In a two-phase ring motor this plate leads flux from the can to a Ø23 magnet with 24 poles, across a gap of 0.4 mm. A second, identical plate lies turned over against its back, and the two sets of poles must stand 7.5° apart; from that back face, the opposing plate begins at 8.2 mm, the can is Ø42 outside and Ø40.4 inside with a rim slot 21.6 wide, and the coil's bobbin leaves a Ø26.2 bore. A terminal block 12 wide starts at radius 17.2, and locating pegs of Ø1.9 stand at radius 17.6, 120° to either side of it; the motor line uses 3,000 plates a year.

Twenty-four poles mean twelve claws on this plate, 30° apart, with the opposing plate's twelve between them. I stamp it from 1 mm galvanised DX51D and bend the claws up in the same tooling.

The claws' inner faces stand at radius 11.9, which gives the 0.4 mm gap; their backs at 12.9 clear the bobbin by about 0.1 at the corners. Each is 3.4 wide at the root, where it carries the most flux, and tapers to 0.7 at 7.5 mm height, so little leaks to its neighbours.

The first claw stands 3.75° off the block's centre line. Turned over, the second plate's stands 3.75° the other way, which makes the 7.5° with one tool.

The rim is Ø40.4 and fills the can, leaving no air in the flux path. Tabs reach through the can's slot, a notch 12.2 wide clears the block, and two Ø2.1 holes take the pegs of both bobbins.

The part in build123d (millimetres):

```python
"""Inner pole plate."""

from math import cos, radians, sin
from build123d import *

ROOM = 0.1  # round the terminal block
MAGNET_D = 23
AIR_GAP = 0.4
STATOR_D = 42
SHEET = 0.8
PLATE_T = 1
PLATE_TAB_W = 19.4
CLAWS, CLAW_ROOT, CLAW_TIP, CLAW_H, CLAW_BEND = 12, 3.4, 0.7, 7.5, 0.8  # 48 steps a turn; thick roots carry the flux, and pointed tips leak little
CLAW_PHASE = 360 / CLAWS / 8  # turned over, the other half lies a quarter of a claw pitch on
PLATE_BORE = 28
INNER_PLATE_D = STATOR_D - 2 * SHEET
PEG_D = 2
PEG_R = 17.6
PEG_ANGLE = 120
PEG_PLAY = 0.1
BLOCK_W = 12
BLOCK_BACK = 17.2
STATOR_BORE_R = MAGNET_D / 2 + AIR_GAP


def polar(r, angle):
    return r * cos(radians(angle)), r * sin(radians(angle))


def outline(points, plane=Plane.XY):
    """A face through corners (u, v), or (u, v, radius) where they are rounded."""
    with BuildSketch(plane) as face:
        Polygon(*[p[:2] for p in points], align=None)
        for p in points:
            if len(p) > 2:
                fillet(face.vertices().sort_by_distance((*p[:2], 0))[0], p[2])
    return face.sketch


PEG_HOLES = [polar(PEG_R, side * PEG_ANGLE) for side in (1, -1)]
CLAW_KNEE = PLATE_T + CLAW_BEND  # height at which the claw's bend ends
INNER_CLAW_ANGLE = CLAW_PHASE


def claw():
    """One pole tooth on +X, bent up from the plate."""
    with BuildPart() as tooth:
        extrude(outline([(PLATE_BORE / 2 + 1, 0), (PLATE_BORE / 2 + 1, PLATE_T), (STATOR_BORE_R + PLATE_T, PLATE_T, CLAW_BEND), (STATOR_BORE_R + PLATE_T, CLAW_H),
                         (STATOR_BORE_R, CLAW_H), (STATOR_BORE_R, 0, CLAW_KNEE)], Plane.XZ), CLAW_ROOT / 2, both=True)
        for side in (1, -1):
            flank = [(side * CLAW_ROOT / 2, CLAW_KNEE), (side * CLAW_ROOT / 2, CLAW_H), (side * CLAW_TIP / 2, CLAW_H)]
            extrude(outline(flank, Plane.YZ), PLATE_BORE, dir=(1, 0, 0), mode=Mode.SUBTRACT)
    return tooth.part


def inner_plate_outline():
    with BuildSketch() as rim:
        Rectangle(STATOR_D, PLATE_TAB_W, align=(Align.MIN, Align.CENTER))
        Circle(STATOR_D / 2, mode=Mode.INTERSECT)
        Circle(INNER_PLATE_D / 2)
        with Locations((BLOCK_BACK - ROOM, 0)):
            Rectangle(STATOR_D, BLOCK_W + 2 * ROOM, align=(Align.MIN, Align.CENTER), mode=Mode.SUBTRACT)
    return rim.sketch


rim = inner_plate_outline()
first_claw = INNER_CLAW_ANGLE

with BuildPart() as plate:
    extrude(rim, PLATE_T)
    Hole(PLATE_BORE / 2)
    with Locations(*PEG_HOLES):
        Hole((PEG_D + PEG_PLAY) / 2)
    with PolarLocations(0, CLAWS, first_claw):
        add(claw())

result = plate.part
```
